On each side of a low driverless vehicle, one part ties two upright 40 mm square steel tubes together at their tops, 312 mm before and behind the middle, and carries the load deck, the hood and the upper body brackets. Measured from the middle and the tubes' centre line, it takes deck posts at ±300 mm (an M8 screw each, and a 6 mm dowel 17 mm outboard, up to 300 N per post), hood supports at 0 and ±235 mm, side brackets at ±150 mm with screws 22.85 and 42.85 mm outboard, a tail bracket at 370 and 390 mm, and cable clips 20 mm inboard at -90, 60, 200 and 345 mm, all with M5 screws. The tubes are welded to the frame below, the hood's underside lies 10 mm above this part, and 300 are needed a year, for left and right sides that mirror each other.

Everything here screws down from above onto two tubes that are welded in, so a flat strap of mild steel S235, laser-cut, drilled and tapped, does the whole job and welds straight to the tubes.

The posts stand only 12 mm from the tubes' centres, so the deck's load goes down into the tubes and hardly bends the strap. The thickness comes from the threads: 8 mm gives the M8 deck screws one diameter of engagement.

The strap is 740 × 52 mm. Two ears, 40 mm wide, reach 54 mm from the centre line and hold the side brackets' outer screws, so the full length needn't be that wide. The dowel holes are 6.2 mm, a loose fit that still keeps the posts from turning on their screws; its 0.1 mm of play each way is too little to take up the errors of a welded frame. These holes reach 20.1 mm from the centre line, 0.1 mm past the tubes' outboard faces, where a weld would run into them. The weld is therefore left out there, for 5 mm to each side of the hole's centre. Round the rest of each tube it is still some 140 mm long, ample for a post's 300 N. The program draws no weld, so its note on the dowel carries these gaps over to the frame's welding drawing.

All holes go right through and nothing is countersunk. The same strap turned over therefore fits the other side, and one cutting program covers all 300.

CAD program (CadQuery, mm):

```python
"""Top strap."""

import cadquery as cq

SKIN = 3  # wall after forming
BOND = 0.15  # glue line
SIDE_X = 444
BRACKET_W = 40
BRACKET_HOLES = (10, 30)
SIDE_BRACKET_L = 180
SIDE_BRACKET_Y = 150
TAIL_BRACKET_L = 113
BEAM_X = 248
STRAP_T, STRAP_W, STRAP_FRONT, STRAP_REAR, STRAP_EAR = 8, 52, -338, 402, 54
HOOD_SCREWS_Y = (-235, 0, 235)
CLIP_SCREW_X = 228
CLIPS_Y = (-90, 60, 200, 345)
PAN_REAR = 473
POST_Y = 300
POST_DOWEL = 17  # no weld on the tube's outboard face for 5 to each side of this hole's centre
ENDS = (-1, 1)  # front, rear
TOP_BRACKET_X = [SIDE_X - SKIN - BOND - SIDE_BRACKET_L + h for h in BRACKET_HOLES]
TAIL_BRACKET_Y = [PAN_REAR - TAIL_BRACKET_L + h for h in BRACKET_HOLES]
STRAP_TAPS = [(0, y) for y in (*HOOD_SCREWS_Y, *TAIL_BRACKET_Y)] + [(x - BEAM_X, e * SIDE_BRACKET_Y) for e in ENDS for x in TOP_BRACKET_X] + [(CLIP_SCREW_X - BEAM_X, y) for y in CLIPS_Y]

ears = (
    cq.Workplane("XY")
    .pushPoints([(STRAP_EAR / 2, e * SIDE_BRACKET_Y) for e in ENDS])
    .box(STRAP_EAR, BRACKET_W, STRAP_T)
)

strap = (
    cq.Workplane("XY")
    .center(0, (STRAP_FRONT + STRAP_REAR) / 2)
    .box(STRAP_W, STRAP_REAR - STRAP_FRONT, STRAP_T)
    .union(ears)
    .edges("|Z")
    .fillet(6)
    .faces(">Z")
    .workplane(origin=(0, 0, 0))
    .pushPoints(STRAP_TAPS)
    .hole(2 * 2.5)
    .pushPoints([(0, e * POST_Y) for e in ENDS])
    .hole(2 * 4)
    .pushPoints([(POST_DOWEL, e * POST_Y) for e in ENDS])
    .hole(2 * 3.1)
)

result = strap
```
